Design the piece that ties one landing leg of a drone to the deck above it. Datum: the middle of the leg's hip on the deck's underside, x pointing outboard, y along the craft.

- Deck: 1.5 mm sheet with 4.5 mm holes at x ±11, y ±29, for M4 x 12 screws from above.
- Two upright leg plates, their inner faces at y ±42. Each has 3.4 mm holes at x ±11, 9 mm below the deck.
- A stay: an 8 mm tube in the middle plane, leaning 14° from upright with its foot outboard. Its top end is centred near x = 0, 4 mm below the deck.
- Load: 250 N upward on the skid, 150 mm outboard. Anchors at x -49 hold the inner side up, so this piece presses on the deck with about 1,000 N. Up to 450 N of that comes through the stay.
- Outdoor use, 120 a year, as light as the load allows.

Everything here meets within a small block, so I mill it from 6061 flat bar: 34 mm across, 84 mm long to fill the space between the leg plates, and 16 mm high.

The height comes from the stay. Its slanted 8.1 mm hole enters from below and ends under a solid roof, which leaves about 12 mm of tube to bond. The stay's push therefore goes into metal as well as glue.

- Four M4 threads run right through at the deck's holes.
- Two M3 threads in each end take the leg plates. They are 7 mm deep, and their drill stops 2.5 mm short of the M4 holes.
- The 1,000 N reaches the block through four M3 screws and the stay, at most about 250 N a screw.
- Between these points nothing carries load, so two pockets and a notch on the inboard side remove metal. Their 5.5 mm corners suit an ordinary cutter.

The side threads and the slanted hole are made in a jig.

CAD program (FreeCAD, mm):

```python
"""Leg mount."""

import FreeCAD as App
import Part
from FreeCAD import Vector

DOWN = Vector(0, 0, -1)
PITCH = {2.5: 0.45, 3: 0.5, 4: 0.7, 5: 0.8, 6: 1}  # ISO 261 coarse threads
PLATE = 1.5
POST_L = 47
TOP_DECK_Z = 668
BATTERY_Z = TOP_DECK_Z - PLATE - POST_L
CLAMP_H = 37
PAYLOAD_Z = BATTERY_Z - PLATE - CLAMP_H
PAYLOAD_UNDER = PAYLOAD_Z - PLATE
SKID_X = 343
SKID_Z = 18
LEG_LEAN = 19.5
STRUT_Y = 32
STRUT_HEAD_T = 20
CHEEK_Y = STRUT_Y + STRUT_HEAD_T / 2
HIP_X, MOUNT_W, MOUNT_H = 193, 34, 16
MOUNT_HOLES = [(x, y) for x in (-11, 11) for y in (-29, 29)]
CHEEK_HOLES = [(-11, -9), (11, -9)]
LINK_Z, LINK_H, STAY_D, STAY_OFF, STAY_LEAN, STAY_L = 232, 14, 8, 12, 14, 352


def place(x, z, lean=0):
    return App.Placement(Vector(x, 0, z), App.Rotation(Vector(0, 1, 0), lean))


LEG = place(SKID_X, SKID_Z, -LEG_LEAN)
HIP = place(HIP_X, PAYLOAD_UNDER)
STAY = place(STAY_OFF, LINK_Z, LEG_LEAN - STAY_LEAN) * place(0, -LINK_H / 2)


def bore(shape, points, way, d, depth):
    for p in points:
        shape = shape.cut(Part.makeCylinder(d / 2, depth, p, way))
    return shape


def tap(shape, points, way, d, depth):
    """Blind threads, with the drill three pitches deeper."""
    shape = bore(shape, points, way, d, depth)
    return bore(shape, points, way, round(d - PITCH[d] + 0.01, 1), depth + 3 * PITCH[d])


def block(x, y, z, corner=0):
    """A box between the limits x, y and z, its edges along z rounded."""
    box = Part.makeBox(*(abs(b - a) for a, b in (x, y, z)), Vector(min(x), min(y), min(z)))
    if corner:
        upright = [e for e in box.Edges if abs(e.Vertexes[0].Z - e.Vertexes[1].Z) > 0.001]
        box = box.makeFillet(corner, upright)
    return box


def both(size):
    return (-size / 2, size / 2)


stay = HIP.inverse() * LEG * STAY
mount = block(both(MOUNT_W), both(2 * CHEEK_Y), (-MOUNT_H, 0))
mount = mount.cut(block((-MOUNT_W, -8), both(40), (-MOUNT_H, 0), 5.5))
for s in (-1, 1):
    mount = mount.cut(block((-5, 6.5), (s * 9, s * 38), (-MOUNT_H, 0), 5.5))
mount = bore(mount, [Vector(x, y, 0) for x, y in MOUNT_HOLES], DOWN, 4, MOUNT_H)
for s in (-1, 1):
    mount = tap(mount, [Vector(x, s * CHEEK_Y, z) for x, z in CHEEK_HOLES], Vector(0, -s, 0), 3, 7)
mount = bore(mount, [stay.multVec(Vector(0, 0, STAY_L))], stay.Rotation.multVec(DOWN), STAY_D + 0.1, 30)

result = mount.removeSplitter()
Part.show(result)
```
